- Carries a robot hand's thumb and swings it 85° about an upright 3.97 mm shaft.
- Datum: shaft axis and lower bush face. The upper bush face is 17.3 mm higher.
- The shaft turns with this part but must pull out for service. It has a 2.2 mm groove, 4 mm up.
- Thumb: three M2 threads in one plane that rises outwards at 47°. Two, 8.5 mm apart, lie 39.8 mm out and 37.1 mm up; one lies 19.0 mm out and 14.8 mm up. The thumb is on the outer, lower side.
- Drive: a 2.5 mm pin, 7 mm from the axis and 135° clockwise from the thumb, seen from above. Two 1.5 mm links push and pull on it, centred 8.65 and 15.35 mm up, with up to 700 N.
- An 8 mm sprung plunger, 2.8 mm up, must bear only on the metal round that pin. Its axis passes 8.7 mm from the shaft's, on the pin's side. Seen from above, it pushes 5° clockwise of the way the open thumb points, and the thumb swings in anticlockwise.
- The arm leaves the palm through a window, from 9 mm below the datum to 27 mm above it. With the thumb swung in, the window's side is 4.5 mm from the shaft axis.
- Knock: 40 N at the thumb tip, 90 mm beyond the lowest thread, from any side.
- 200 a year.

Hub, crank, arm and thumb seat have to keep their angles under a knock, so I mill them in one piece from 7075-T6.

The hub is 17.2 mm long, which leaves 0.1 mm of end play. Its 3.98 mm bore is a push fit on the shaft, and an M2 set screw bears in the groove, so the shaft comes out again.

The crank stands between the two links. A 1.9 mm slot lets the lower link in, and metal above and below it holds the pin. The slot also cuts through the hub and leaves a web of only 1 mm above it, which is the place to watch. A hollow between hub and pin eye keeps the plunger on the round eye over the whole swing.

The arm is 8 mm wide, which leaves 0.5 mm to the window's side. Its spine is 2.2 mm thick at the upper screws, where the thumb backs it, and 5.7 mm at the lowest. The knock loads the upper screws with 40 × 90 / 30.5 = 118 N. Where the spine is 3.2 mm thick, 24 mm from them, that makes 118 × 24 / 13.7 = 207 MPa, under half the yield of 7075-T6.

The part in build123d (millimetres):

```python
"""Thumb bracket. Hub and crank on the swing shaft, the arm in the palm's window, and the spine that carries the thumb.

Z is the shaft axis and points up, the lower bush face is at z = 118, and the thumb lies towards +Y.
"""

import cmath
import math
from build123d import *

SINK_D = 3.8
PRESS = 0.02
END_PLAY = 0.1
LEAD_IN = 0.3
FOOT_TOP = -8.4
MOUNT_X, MOUNT_Z = 4.25, -11
THUMB_FOOT_Y = -9.8
HEEL_Z = -41.5
NUT_W = 5
CRANK, CRANK_OPEN = 7, -40
DRIVE_PIN_D = 2.5
SWING_OPEN = 5
THUMB_U, THUMB_Z, THUMB_RISE = 54.5, 156.5, 47
ARM_W, ARM_LOW, ARM_TOP, ARM_SLOT, ARM_SLOT_END = 8, 118.5, 128.5, 1.9, 3.5
SWING_Z, SET_SCREW_Z = 130, ARM_LOW + 3.5  # heights midway between the links and of the shaft's set screw
LUG_LOW = 117
LUG_HIGH = 136.3
CRANK_EYE_R = 2.5
BEARING_BORE = 4
INNER_D = 5.4
FLANGE_T = 1
HUB_BORE = BEARING_BORE - PRESS
THROAT_D, THROAT, THROAT_WEB = 3.2, (5.45, -35.4), 1.9  # a hollow between hub and eye, as radius and angle from the crank: the plunger bears on the eye over the whole swing
HUB_TOP = LUG_HIGH - FLANGE_T - END_PLAY
SPINE_OUT, SPINE_ROOT, HEAD_W, HEAD_END = -12, -15.5, 13, -13.8
SPINE = [(SPINE_OUT, -22), (-13, -35), (SPINE_ROOT, -39), (SPINE_ROOT, -44)]


def polar(radius, angle):
    return radius * math.cos(math.radians(angle)), radius * math.sin(math.radians(angle))


def outline(*corners):
    """A face through corners (a, b) or (a, b, radius)."""
    points = [c[:2] for c in corners]
    turn = sum(a[0] * b[1] - a[1] * b[0] for a, b in zip(points, points[1:] + points[:1]))
    with BuildSketch() as sketch:
        Polygon(*(points if turn > 0 else points[::-1]), align=None)
        for a, b, *radius in corners:
            if radius:
                fillet(sketch.vertices().sort_by_distance((a, b, 0))[0], radius[0])
    return sketch.sketch


def discs(d, *centres):
    with BuildSketch() as sketch:
        with Locations(*(centres or [(0, 0)])):
            Circle(d / 2)
    return sketch.sketch


def along_x(sketch, a, b, mode=Mode.ADD):
    """Extrudes a side view (y, z) from x = a to b."""
    return extrude(Plane.YZ.offset(min(a, b)) * sketch, abs(b - a), dir=(1, 0, 0), mode=mode)


def along_z(sketch, a, b, mode=Mode.ADD):
    """Extrudes a plan (x, y) from z = a to b."""
    return extrude(Plane.XY.offset(min(a, b)) * sketch, abs(b - a), dir=(0, 0, 1), mode=mode)


def turned(*profile):
    """A solid of revolution about Z from (diameter, z) corners."""
    with BuildPart() as part:
        revolve(Plane.XZ * outline(*[(d / 2, z) for d, z in profile]), Axis.Z)
    return part.part


def box(a0, b0, a1, b1, radius=0):
    return outline(*[(a, b, radius) if radius else (a, b) for a, b in ((a0, b0), (a1, b0), (a1, b1), (a0, b1))])


def facing(at, way):
    """The place whose Z points that way."""
    return Plane(tuple(at), z_dir=tuple(way)).location


CUT = Mode.SUBTRACT


def lead_in(d, at, out):
    """Chamfers the mouth of a bore that opens that way."""
    add(facing(at, out) * turned((0, 0), (d + 2 * LEAD_IN, 0), (d - 2 * LEAD_IN, -2 * LEAD_IN), (0, -2 * LEAD_IN)), mode=CUT)


def spot(pin, turn=0):
    return cmath.rect(pin[0], math.radians(pin[1] + turn))


def in_arm(y, z, *radius):
    """Turns a point of the thumb's own frame, with its origin at the thumb's first joint and Z along the thumb, into the bracket's side view."""
    p = complex(THUMB_U, THUMB_Z) + complex(y, z) * spot((1, THUMB_RISE - 90))
    return p.real, p.imag, *radius


IN_ARM = Pos(0, THUMB_U, THUMB_Z) * Rot(THUMB_RISE - 90, 0, 0)
SWING_CRANK = polar(CRANK, CRANK_OPEN - SWING_OPEN)
CRANK_LOW, CRANK_TOP = SWING_Z - NUT_W / 2, SWING_Z + NUT_W / 2
THUMB_SCREWS = [(-MOUNT_X, SPINE_OUT, MOUNT_Z), (MOUNT_X, SPINE_OUT, MOUNT_Z), (0, SPINE_ROOT, HEEL_Z)]

with BuildPart() as part:
    along_x(outline((0, ARM_LOW), (14.5, ARM_LOW, 2), in_arm(-6.5, -47), in_arm(THUMB_FOOT_Y, -47, 1.6), in_arm(THUMB_FOOT_Y, FOOT_TOP), in_arm(SPINE_OUT, FOOT_TOP),
                    *(in_arm(*p) for p in SPINE), (10, ARM_TOP + 4, 2), (10, ARM_TOP, 1.6), (0, ARM_TOP)), -ARM_W / 2, ARM_W / 2)
    along_x(outline(*[in_arm(y, z) for y, z in ((THUMB_FOOT_Y, FOOT_TOP), (SPINE_OUT, FOOT_TOP), (SPINE_OUT, HEAD_END), (THUMB_FOOT_Y, HEAD_END))]), -HEAD_W / 2, HEAD_W / 2)
    with BuildSketch(mode=Mode.PRIVATE) as crank:
        Circle(ARM_W / 2)
        add(box(0, -THROAT_WEB, CRANK, CRANK_EYE_R) + discs(2 * CRANK_EYE_R, (CRANK, 0)))
        add(discs(THROAT_D, polar(*THROAT)), mode=CUT)
    along_z(Rot(0, 0, CRANK_OPEN - SWING_OPEN) * crank.sketch, ARM_LOW, CRANK_TOP)
    along_z(discs(INNER_D), LUG_LOW + FLANGE_T, HUB_TOP)
    along_z(box(-10, -10, 10, ARM_SLOT_END), CRANK_LOW - ARM_SLOT, CRANK_LOW, CUT)
    along_z(discs(HUB_BORE), LUG_LOW, LUG_HIGH, CUT)
    lead_in(BEARING_BORE, (0, 0, LUG_LOW + FLANGE_T), (0, 0, -1))
    along_z(discs(DRIVE_PIN_D - PRESS, SWING_CRANK), LUG_LOW, LUG_HIGH, CUT)
    lead_in(DRIVE_PIN_D, (*SWING_CRANK, CRANK_TOP), (0, 0, 1))
    along_x(discs(2, (0, SET_SCREW_Z)), 0, ARM_W, CUT)  # M2
    with Locations(*[IN_ARM * facing(at, (0, -1, 0)) for at in THUMB_SCREWS]):
        add(turned((0, 0), (SINK_D, 0), (2.2, 1.1 - SINK_D / 2), (2.2, SPINE_ROOT - THUMB_FOOT_Y), (0, SPINE_ROOT - THUMB_FOOT_Y)), mode=CUT)

result = part.part
```
